Hold a 3.6 kg lithium battery down on the sheet floor of a rover's electronics bay. The pack is 130 mm wide and 72 mm high, in a soft sleeve that must not touch metal; compressed foam 2.1 mm thick lies under it, over it and at its sides. Two straps cross it, 60 mm either side of its middle, and each meets the floor at 10-32 screws 79.1 mm from the pack's centreline. Allow for jolts of 5 g upward and across the pack, shared by both straps; stops at its ends take those along it. The pack has to come out for replacement. The year's single rover takes two.

A folded hat section spans the pack and stands on its own feet, so tightening the screws can't crush the cells: the height is fixed by the metal. Inside it measures 134.2 × 76.2 mm, which is the pack plus 2.1 mm of foam on each face.

I laser-cut it from 1.5 mm 5052-H32 and fold the feet first, then the legs. It is 25 mm wide. At 5 g the pack pulls with 177 N, 88 N a strap. Taken as a simple beam, the top sees 88 × 134 / 8 = 1.5 N m, or 157 MPa on 25 × 1.5 mm; the alloy yields near 190 MPa, and the stiff corners bring the real figure down. A 5 g jolt across the pack, against one leg, also comes close to yield and needs a shake test.

The feet turn outward, where a spanner reaches the nuts beside the pack. Each has one 5.3 mm hole and rounded corners.

The model, in build123d:

```python
"""Battery strap."""

from collections import namedtuple
from math import dist, radians, sin, tan
from build123d import *

Thread = namedtuple("Thread", "name label d pitch core clear head_d head_h key bore")
MEDIUM = Thread("Medium", "10-32", 4.83, 0.794, 4.05, 5.3, 7.9, 4.83, 3.97, 8.5)
SHEET_T = 1.5
BATTERY = (220, 130, 72)
STRAP_W = 25
STRAP_FOOT = 16
PAD_T = 3
SQUEEZED = 0.7 * PAD_T
STRAP_H, STRAP_HALF = BATTERY[2] + 2 * SQUEEZED, BATTERY[1] / 2 + SQUEEZED
STRAP_SCREW = STRAP_HALF + 12
Z = Vector(0, 0, 1)
CUT = Mode.SUBTRACT
SIDES = (1, -1)


def toward(at, axis):
    """The place at a point whose z runs along an axis."""
    return Plane(origin=at, z_dir=axis).location


def both(half):
    return -half, half


def rod(d, at, along, length, mode=Mode.ADD):
    with Locations(toward(at, along)):
        Cylinder(d / 2, length, align=(Align.CENTER, Align.CENTER, Align.MIN), mode=mode)


def hole(d, at, along, depth):
    rod(d, at, along, depth, CUT)


def outline(corners):
    """A sketch through corners (x, y) or (x, y, radius)."""
    points, arcs = [Vector(*c[:2]) for c in corners], []
    for k, corner in enumerate(corners):
        p = points[k]
        if len(corner) > 2 and corner[2]:
            a, b = (points[k - 1] - p).normalized(), (points[(k + 1) % len(points)] - p).normalized()
            half = radians(a.get_angle(b)) / 2
            run = corner[2] / tan(half)
            arcs.append((p + a * run, p + (a + b).normalized() * (corner[2] / sin(half) - corner[2]), p + b * run))
        else:
            arcs.append((p,))
    with BuildSketch() as sketch:
        with BuildLine():
            for arc, following in zip(arcs, arcs[1:] + arcs[:1]):
                if len(arc) == 3:
                    ThreePointArc(*arc)
                if (arc[-1] - following[0]).length > 1e-5:
                    Line(arc[-1], following[0])
        make_face()
    return sketch.sketch


def pad(plane, sketch, thickness, mode=Mode.ADD):
    """Extrudes a sketch, or a list of corners, from a plane."""
    extrude(plane * (outline(sketch) if isinstance(sketch, list) else sketch), thickness, dir=plane.z_dir, mode=mode)


def rounded(length, width, radius, at=(0, 0)):
    return [(at[0] + i * length / 2, at[1] + j * width / 2, radius) for i, j in ((-1, -1), (1, -1), (1, 1), (-1, 1))]


def bend(panel, a, b, angle, t, r):
    """Adds a bend to the edge a-b of a sheet panel, which lies to the left of it; a positive angle folds up.

    Returns the plane of the next panel: x runs back from b to a, y away from the bend."""
    start, end = panel.from_local_coords(a), panel.from_local_coords(b)
    along, up = (start - end).normalized(), panel.z_dir
    hinge = Axis(end + up * (t + r if angle > 0 else -r), along if angle > 0 else -along)
    revolve(Face(Wire.make_polygon([start, end, end + up * t, start + up * t])), hinge, abs(angle))
    origin = hinge.position + (end - hinge.position).rotate(Axis((0, 0, 0), hinge.direction), abs(angle))
    return Plane(origin=origin, x_dir=along, z_dir=up.rotate(Axis((0, 0, 0), hinge.direction), abs(angle)))


def flange(panel, a, b, angle, t, r, shape, broken=0):
    """A bend and the panel behind it: a rectangle of that height, or corners. Its free edges may be broken."""
    plane, width = bend(panel, a, b, angle, t, r), dist(a, b)
    with BuildPart(mode=Mode.PRIVATE) as leaf:
        pad(plane, shape if isinstance(shape, list) else [(0, 0), (width, 0), (width, shape), (0, shape)], t)
        if broken:
            chamfer(leaf.edges().filter_by(plane).filter_by(lambda edge: plane.to_local_coords(edge.center()).Y > broken), broken)
    add(leaf.part)
    return plane


def tab(width, height, radius):
    return [(0, 0), (width, 0), (width, height, radius), (0, height, radius)]


def hat(width, height, length, foot, t):
    """A hat section along x that stands on z = 0; width and height are inside sizes."""
    top, a, w = Plane.XY.offset(height), length / 2, width / 2 - t
    pad(top, rounded(length, 2 * w, 0), t)
    for s in SIDES:
        wall = flange(top, (s * a, s * w), (-s * a, s * w), -90, t, t, height - 3 * t)
        flange(wall, (length, height - 3 * t), (0, height - 3 * t), 90, t, t, tab(length, foot, 3))


with BuildPart() as strap:
    hat(2 * STRAP_HALF, STRAP_H, STRAP_W, STRAP_FOOT, SHEET_T)
    for y in both(STRAP_SCREW):
        hole(MEDIUM.clear, (0, y, 0), Z, SHEET_T)

result = strap.part
```
